A sampling head moves a needle up and down. This plate closes the head at the top and holds the lift motor. Make 800 a year, for dry air above dilute acids. Positions are (x, y) in mm from the needle's axis, x right, y back.

- It rests on a block that spans x = -45 to -7, y = 23 to 55: M4 screws at (-17, 33.5) and (-17, 44.5), 3 mm dowels at (-17, 27) and (-17, 51).
- NEMA 14 motor on top at (10.5, 35). It pushes with 38 N, 70 N at most.
- Guide rod's 4 mm end at (19, 15).
- The needle's 7.5 mm hub lifts out at (0, 0).
- 3 mm flags rise through at (21.3, 7) and (0, 10.5). Their sensors need M3 at (11.8, 3), (11.8, 11), (-9.5, 6.5) and (-9.5, 14.5).
- A fixed 3 mm flag pin stands at (-38, 53.5).
- Circuit board: M3 at (-33, 42) and (-18.5, -2).

The plate must place the motor, the guide rod and the dowels truly to each other, so it is milled from 6061-T6, with those seats reamed. Black anodising protects it from acid vapour.

It measures 74 x 63 mm, which takes in every point asked for. It is 6 mm thick. The motor's axis lies 27.5 mm beyond the M4 screws, where the holes leave 63 - 2 × 4.5 - 2 × 3 = 48 mm of section. With 70 N that gives 70 × 27.5 / (48 × 6² / 6) = 6.7 MPa, so strength isn't in question. The thickness gives the M3 threads twelve turns and the rod's end a long seat.

The needle's way out is a slot 10 mm wide, open to the front. The hub has 1.25 mm to spare on each side.

The dowel holes are 0.03 mm over size, so the plate lifts off. The flag pin's hole is 0.03 mm under, and grips it.

The part in build123d (millimetres):

```python
"""Head top. x and y run from the needle's axis, and z from the bench; SLIDER_X, Y_HOME, Y_FLAG and NEEDLE_AT are in the whole machine's x and y."""

import math
from build123d import *

UP, DOWN, LEFT, RIGHT, FORE, AFT = (Vector(v) for v in ((0, 0, 1), (0, 0, -1), (-1, 0, 0), (1, 0, 0), (0, -1, 0), (0, 1, 0)))
CUT = Mode.SUBTRACT
SIDES = (-1, 1)
PITCH = {3: 0.5, 4: 0.7, 5: 0.8, 6: 1, 8: 1.25, 16: 1, 4.83: 0.794, 6.35: 0.907}  # M16 is fine, 4.83 is 10-32 UNF, 6.35 is 1/4-28 UNF
CORE = {3: 2.5, 4: 3.3, 5: 4.2, 6: 5, 8: 6.8, 16: 15, 4.83: 4.1, 6.35: 5.5}  # tap drills
CLEAR = {3: 3.4, 4: 4.5, 5: 5.5}
NEMA = {14: (35.2, 26), 17: (42.3, 31)}  # flange, square of the screws
PILOT = 22.1  # bore for a motor's 22 mm pilot
SENSOR_PITCH = 8
SENSOR_BACK = 12.5
FLAG_DEPTH = 2.5  # where the head's travel to the back ends, the fixed flag pin stands so far inside its sensor's slot: the beam is dark from 2 before that stop to 1 past it
FIT = 0.03  # seats are reamed so much under size to grip the flag pin, or over size for the dowels and the guide rod's end to slide in
SLIDER_X = (-115, -77)
Y_HOME = (-108, 283)
Y_FLAG = (Y_HOME[0], Y_HOME[1] + FLAG_DEPTH)
NEEDLE_AT = (-70, 232)
Z_SCREW = (10.5, 35)
Z_ROD = (19, 15)
FOOT_ROD = (0, 10.5)
Z_FLAG = (21.3, 7)
HEAD_TOP_Z = (253, 259)
HEAD_SCREWS = [(-17, 33.5), (-17, 44.5)]
HEAD_DOWELS = [(-17, 27), (-17, 51)]
Z_SPIGOT = 4
HEAD_BOARD_AT = (-29, 20)
HEAD_BOARD_SCREWS = [(-4, 22), (10.5, -22)]


def level(z):
    return Plane.XY.offset(z)


def facing(point, way, across=None):
    """A place whose own z points that way."""
    way = Vector(way).normalized()
    return Location(Plane(Vector(point), x_dir=across or (AFT if abs(way.X) > 0.99 else RIGHT - way * way.X), z_dir=way))


def grid(middle, pitch):
    """The four corners of a square or oblong pattern."""
    a, b = pitch if isinstance(pitch, tuple) else (pitch, pitch)
    return [(middle[0] + s * a / 2, middle[1] + t * b / 2) for s in SIDES for t in SIDES]


def pair(middle, dx, dy):
    return [(middle[0] + s * dx / 2, middle[1] + s * dy / 2) for s in SIDES]


def moved(points, by):
    return [(a + by[0], b + by[1]) for a, b in points]


def on_level(points, z):
    return [Vector(x, y, z) for x, y in points]


def tan(degrees):
    return math.tan(math.radians(degrees))


def cornered(points):
    """A face through points (a, b) or (a, b, corner radius)."""
    face = Face(Wire.make_polygon([p[:2] for p in points]))
    for p in points:
        if len(p) > 2 and p[2]:
            face = face.fillet_2d(p[2], [face.vertices().sort_by_distance(p[:2])[0]])
    return face


def outline(points, mode=Mode.ADD):
    add(cornered(points), mode=mode)


def oblong(a, b, r=0, mode=Mode.ADD):
    outline([(a[0], b[0], r), (a[1], b[0], r), (a[1], b[1], r), (a[0], b[1], r)], mode)


def posts(points, way, d, length, draft=0, mode=Mode.ADD):
    """Round posts from these points that way; with draft they widen as they go."""
    low = Align.CENTER, Align.CENTER, Align.MIN
    with Locations(*[facing(p, way) for p in points]):
        if draft:
            Cone(d / 2, d / 2 + length * tan(draft), length, align=low, mode=mode)
        else:
            Cylinder(d / 2, length, align=low, mode=mode)


def holes(points, way, d, depth, draft=0):
    posts(points, way, d, depth, -draft, CUT)


def tapped(points, way, size, depth, through=False):
    """Threads at their major diameter; a blind one is drilled three pitches deeper."""
    holes(points, way, size, depth)
    if not through:
        holes(points, way, CORE[size], depth + round(3 * PITCH[size], 1))


def lead_in(points, way, d, size=0.4):
    """A chamfer at the mouth of each hole."""
    posts(points, way, d + 2 * size, size, -45, CUT)


def bored(points, way, d, depth, through=True):
    """A reamed seat with a lead-in at each mouth."""
    holes(points, way, d, depth)
    lead_in(points, way, d)
    if through:
        lead_in([Vector(p) + way * depth for p in points], -way, d)


HEAD_FLAG = (Y_FLAG[0] - NEEDLE_AT[0], Y_FLAG[1] - NEEDLE_AT[1])
HEAD_SENSORS = moved([Z_FLAG, FOOT_ROD], (3, 0))  # the mouths of their slots
HEAD_SENSOR_SCREWS = [p for x, y in HEAD_SENSORS for p in pair((x - SENSOR_BACK, y), 0, SENSOR_PITCH)]

low, high = HEAD_TOP_Z
with BuildPart() as top:
    with BuildSketch(level(low)):
        oblong((SLIDER_X[0] - NEEDLE_AT[0], 29), (-6, HEAD_FLAG[1] + 3.5), 3)
        oblong((-5, 5), (-12, 4.5), 4.5, CUT)  # the needle lifts out through here, with its fitting
    extrude(amount=high - low)
    bored(on_level([Z_SCREW], high), DOWN, PILOT, high - low)
    bored(on_level([Z_ROD], high), DOWN, Z_SPIGOT + FIT, high - low)
    bored(on_level([HEAD_FLAG], high), DOWN, 3 - FIT, high - low)
    bored(on_level(HEAD_DOWELS, high), DOWN, 3 + FIT, high - low)
    holes(on_level(grid(Z_SCREW, NEMA[14][1]) + [Z_FLAG, FOOT_ROD], high), DOWN, CLEAR[3], high - low)
    holes(on_level(HEAD_SCREWS, high), DOWN, CLEAR[4], high - low)
    tapped(on_level(HEAD_SENSOR_SCREWS + moved(HEAD_BOARD_SCREWS, HEAD_BOARD_AT), high), DOWN, 3, high - low, True)

result = top.part
```
